A vertical ball screw hangs in a pair of angular contact bearings, and their outer rings, 32 mm across, stand 0.8 mm proud of an aluminium block. This part must clamp those rings. With the datum on the screw's axis at the rings' upper face, the block offers M4 threads 9 mm deep at x and y ±14.5 mm and ends 21 mm in front of the axis. A spacer 20 mm across turns inside; from 7 mm up comes a locknut, 25.4 mm over its corners, and from 17 mm up a coupling. If the lift is driven onto its lower stop, the bearings push upward with up to 6 kN. We make 120 a year.

The screws' pull decides the thickness, for all of it goes through the cap into the rings. To keep them clamped it must exceed the 6 kN, so it is set at 10 kN. Cut through the middle, a 40 mm square with a 27 mm bore has 13 mm of width left. The screws sit about 5 mm further out than the ring's push, so the cut sees 25 N m. At 9 mm thick that is about 140 N/mm², and 6061-T6 yields at 240. At 6 mm it would be 320.

The 27 mm bore leaves a 2.5 mm wide land on the outer rings and clears the locknut's corners by 0.8 mm, which matters because the nut dips 2 mm into the cap.

The cap bears on the rings alone, since they stand proud of the block. It must therefore have a flat underside and no spigot. Four M4 × 16 screws take 1.5 kN each and enter the block by 6.2 mm. They are tightened to 2 N m, which gives about 2.5 kN each. The 3 N m usual for M4 would bend the cap with over 210 N/mm², too close to yield.

It is milled from plate on both faces. The 40 mm square stays inside the block's front, and the corners have a 3 mm radius.

The model, in OpenSCAD:

```openscad
// Bearing cap.

$fn = 96;

eps = 0.01;

clearance_4 = 4.5;  // ISO 273, medium
support_bore = 27;
cap_s = 40;
cap_t = 9;
cap_r = 3;
cap_screws = [for (x = [-14.5, 14.5], y = [-14.5, 14.5]) [x, y]];

module rounded_square(size, r) {
    offset(r)
        square(size - 2 * r, center = true);
}

module cap() {
    difference() {
        linear_extrude(cap_t)
            rounded_square(cap_s, cap_r);

        translate([0, 0, -eps])
            cylinder(d = support_bore, h = cap_t + 2 * eps);

        for (p = cap_screws)
            translate([p[0], p[1], -eps])
                cylinder(d = clearance_4, h = cap_t + 2 * eps);
    }
}

cap();
```
